Needed: 600 a year of the fixed axle on which a track's idler turns. Distances are from the idler's middle plane, outboard positive.
- Two 608 bearings (8 mm bore) at ±12.5.
- Side plates from ±22 to ±25, with slots 8.3 wide in which the axle slides.
- Beyond them, plastic sliders take the axle's ends in 8.1 mm blind bores that reach to ±36.2. Springs push each slider with 62 N at ±32.2.
- At +32.2 an M5 bolt runs square through slider and axle, and must hold the axle endways. No thread may be cut in the plastic.
- In reverse the belt pulls the idler with 350 N, and the slot ends take it.
- The axle is pushed in from outboard by hand, through both bearings, with the plates in place.
- Dry dust.

Hand fitting through two bearings rules out a press fit, so the axle is one plain diameter, 7.98 mm, turned from 303 stainless and ground. Nothing is forced through the balls.

At 72 mm long it ends 0.2 mm short of each slider's bore. The inboard end has a 1 mm chamfer to find its way through rings and slots, the other end 0.4 mm.

An M5 thread is tapped across the axle 3.8 mm from the outboard end, on the spring's line. The bolt then pins the axle, and its thread is in steel instead of plastic. The hole takes much of the section, but the spring pushes just there, so there is almost no bending.

The worst bending comes in reverse. Of the 175 N at each bearing, the spring still bears 62 N and the slot end the other 113 N: 62 N x 19.7 mm from spring to bearing + 113 N x 11 mm from plate to bearing = 2.5 N m, which on an 8 mm round gives 49 MPa.

The part in CadQuery (millimetres):

```python
"""Idler axle. z runs outboard from its inboard end; the idler's middle plane lies at z = 36."""

import cadquery as cq

PLATE = 3  # aluminium plate, outer plates
LEAD_IN = 0.4
BEARING_BORE = 8
SLIP_JOURNAL = BEARING_BORE - 0.02  # f6: a standing axle slides through inner rings by hand, so nothing is pressed through the balls
GAP = 44  # between side plate and outer plate
TENSION_OFF = 7.2  # from a plate to the spring's axis
SLIDER_BORE = 10.8
SLIDER_PLAY = 0.2
IDLER_AXLE_L, AXLE_NOSE = GAP + 2 * (PLATE + SLIDER_PLAY + SLIDER_BORE), 1

AXLE_CROSS_AT = IDLER_AXLE_L - SLIDER_PLAY - SLIDER_BORE + TENSION_OFF


def make_idler_axle():  # the outer guide bolt pins it
    axle = (
        cq.Workplane("XY")
        .circle(SLIP_JOURNAL / 2)
        .extrude(IDLER_AXLE_L)
        .faces("<Z").edges().chamfer(AXLE_NOSE)
        .faces(">Z").edges().chamfer(LEAD_IN)
    )
    cross_hole = (
        cq.Workplane("YZ", origin=(0, 0, AXLE_CROSS_AT))
        .circle(5 / 2)
        .extrude(BEARING_BORE / 2, both=True)
    )
    return axle.cut(cross_hole)


result = make_idler_axle()
```
